A laser marks parts inside a closed chamber made of 80 × 80 × 4 mm steel tube. The tube's front end needs a rim for a removable beam stop, so that someone can reach in and wipe the lens and walls. Centre everything on the tube's axis.

The stop is a flat steel plate, 5 mm thick, with 5.5 mm holes 51 mm to each side and 28 mm above and below. It comes off toward the front, through an opening 124 mm wide. A filter unit hangs under the tube and ends 6 mm behind the tube's front end. No laser light may escape, neither past the stop nor past the joint with the tube. The beam is 20 W. One a unit, 25 units a year.

Light-tightness asks for a flat, unbroken ring all round the tube. I cut one from 6 mm mild steel, 120 × 88 mm, and weld it to the tube's end with a seam that runs right round. The seam lies on the ring's back and shrinks as it cools, which draws the sides back by about 1°, or 0.35 mm over their 20 mm. The stop would then bow under its screws and leave a slit above and below. So once the ring is welded, and before blackening, its front is milled flat, down to 5 mm. That takes 1 mm off beside the window and still about 0.65 mm at the outer edges of the sides, so the whole face comes clean. The model below shows the ring as milled. The steel matches the tube, so they weld well and are blackened together, which also dulls stray reflections.

The window is 72 × 72 mm with 4 mm corners, the same as the tube's inside, so no ledge collects dust. Most men's hands, 80 to 95 mm across the knuckles, don't pass it, and the lens lies about 160 mm in, so the cloth goes in on a stick. The width of 120 mm passes the 124 mm opening. Above and below, the ring stands 4 mm proud of the tube, just enough for the weld.

The screws sit at the sides, 11 mm outside the tube and clear of the seam. Their M5 threads go right through, 5 mm once the face is milled, about six turns, enough for a plate that only has to lie flat.

CAD program (CadQuery, mm):

```python
"""Hatch flange."""

import cadquery as cq

TUBE = 80
TUBE_WALL = 4
CHAMBER_SCREWS = [(x, y) for x in (-28, 28) for y in (-51, 51)]
HATCH, HATCH_SCREWS = (120, 88, 5), [(y, x) for x, y in CHAMBER_SCREWS]  # the beam stop comes off this flange, behind the front panel, to wipe the lens and the chamber
HATCH_THREADS = 5

inner = TUBE / 2 - TUBE_WALL
opening = (
    cq.Workplane("XY")
    .rect(2 * inner, 2 * inner)
    .extrude(HATCH[2])
    .edges("|Z")
    .fillet(TUBE_WALL)
)

flange = (
    cq.Workplane("XY")
    .box(*HATCH, centered=(True, True, False))  # cut from 6 mm steel, and milled flat to this thickness once it is welded to the tube
    .edges("|Z")
    .fillet(2)
    .cut(opening)
)
threads = cq.Workplane("XY").pushPoints(HATCH_SCREWS).circle(HATCH_THREADS / 2).extrude(HATCH[2])

result = flange.cut(threads)
```
